Couples a breaker's closing lever to its latch shaft, but not while the breaker is closed or being tripped.

- Datum: the shaft's axis, seen from the right; points are (back, up).
- Shaft head: 22 across, 4 thick, notched 4 deep. The notch's radial driving face stands at 151° anticlockwise from "back".
- The lever turns 22° clockwise about the same axis. It carries the pawl on a 3 mm pin at (0, 20), with 4 between lever and pin head.
- A spring pulls down at (-15.5, 0).
- Breaker closed: a cam nose of radius 2.5 at (13.5, 14.1) must keep the pawl out, at any lever angle.
- Trip command: a tab with its top near (-23, 34) rises about 6 and must lift it out.
- Load: 50 N on the lever at radius 20.
- 3,000 a year.

Three arms leave one 3.1 hole at the pin.

- **Tooth.** An arm curves round the head, 0.5 clear of it, to a tooth that dips 1.8 into the notch with 0.15 of play at the driving face. It takes 50 x 20 / 10 = 100 N. The spring's ear, with a 2.5 hole, is on the same arm and pulls the tooth in.
- **Tail.** It reaches back under the cam nose. Its outer edge is an arc of radius 17 that becomes concentric with the shaft once the pawl is lifted 9°. The lever can then turn under the cam without letting the tooth drop. Those 9° move the tooth out by about 2.7, enough to clear 1.8.
- **Horn.** It reaches forward over the trip tab, about 1 clear at rest.

All of this lies in one plane, so the pawl is laser cut from 3 mm sheet. The tooth's small edge works at every closing, so the steel is 16MnCr5, case-hardened and blackened.

The model, in CadQuery:

```python
"""Anti pump pawl. From the closing shaft. It couples the closing lever to the shaft, but is lifted out by its tail while the breaker is closed, and by its horn
while a trip command lasts. It drops in again only once the closing command has ended.
In the code, `horn` is the tail under the cam, and `arm` ends in the horn over the trip tab."""

from math import acos, atan2, cos, degrees, dist, radians, sin
import cadquery as cq


def polar(radius, angle, centre=(0, 0)):
    return (centre[0] + radius * cos(radians(angle)), centre[1] + radius * sin(radians(angle)))


def heading(a, b):
    return degrees(atan2(b[1] - a[1], b[0] - a[0]))


EAR_R, POST_D = 3, 3  # radius of the spring's ear, diameter of the pin on which the pawl turns
PADDLE_TOE = (0, -20)
PUMP_T = 3
PUMP_HEAD = 11
PUMP_NOTCH = 151
PUMP_LIFT = 9
PUMP_EAR = (-15.5, 0)


def belt(*wheels):
    """The outline that runs anticlockwise round circles (centre, radius). A negative radius is a hollow, 0 a corner."""
    pairs = list(zip(wheels, wheels[1:] + wheels[:1]))
    normals = [heading(a, b) - degrees(acos((ra - rb) / dist(a, b))) for (a, ra), (b, rb) in pairs]
    path = cq.Workplane("XY")
    for k, (a, ra) in enumerate(wheels):
        come, go = normals[k - 1], normals[k]
        start = polar(ra, come, a)
        path = path.lineTo(*start) if k else path.moveTo(*start)
        if ra:
            turn = (go - come) % 360 if ra > 0 else -((come - go) % 360)
            path = path.threePointArc(polar(ra, come + turn / 2, a), polar(ra, go, a))
    return path.close()


def sector(inner, outer, start, end):
    middle = (start + end) / 2
    return (
        cq.Workplane("XY")
        .moveTo(*polar(inner, start))
        .lineTo(*polar(outer, start))
        .threePointArc(polar(outer, middle), polar(outer, end))
        .lineTo(*polar(inner, end))
        .threePointArc(polar(inner, middle), polar(inner, start))
        .close()
    )


pivot, knee, inner = (0, -PADDLE_TOE[1]), (-14, 37.8), PUMP_HEAD + 0.5

tooth = (
    cq.Workplane("XY")
    .moveTo(PUMP_HEAD - 1.8, 0.15)
    .rect(inner + 1 - (PUMP_HEAD - 1.8), 3 - 0.15, centered=False)
    .extrude(PUMP_T)
    .rotate((0, 0, 0), (0, 0, 1), PUMP_NOTCH)
)
ear = cq.Workplane("XY").moveTo(*PUMP_EAR).circle(EAR_R).extrude(PUMP_T)
arm = belt(
    (polar(inner + 0.5, 82), 0),
    (pivot, 4),
    (knee, 2.2),
    ((-24.5, 37.1), 1.5),
    ((-18, 33.6), -2),
    (polar(inner + 3, 125), 0),
    (polar(inner, 105), 0),
).extrude(PUMP_T)
horn = (
    sector(inner, inner + 5.5, 42, 92)
    .extrude(PUMP_T)
    .rotate((*pivot, 0), (*pivot, 1), PUMP_LIFT)
)

pawl = (
    sector(inner, inner + 4, 105, 180)
    .extrude(PUMP_T)
    .union(tooth)
    .union(ear)
    .union(arm)
    .union(horn)
    .cut(cq.Workplane("XY").moveTo(*pivot).circle((POST_D + 0.1) / 2).extrude(PUMP_T))
    .cut(cq.Workplane("XY").moveTo(*PUMP_EAR).circle(2.5 / 2).extrude(PUMP_T))
)

result = pawl
```
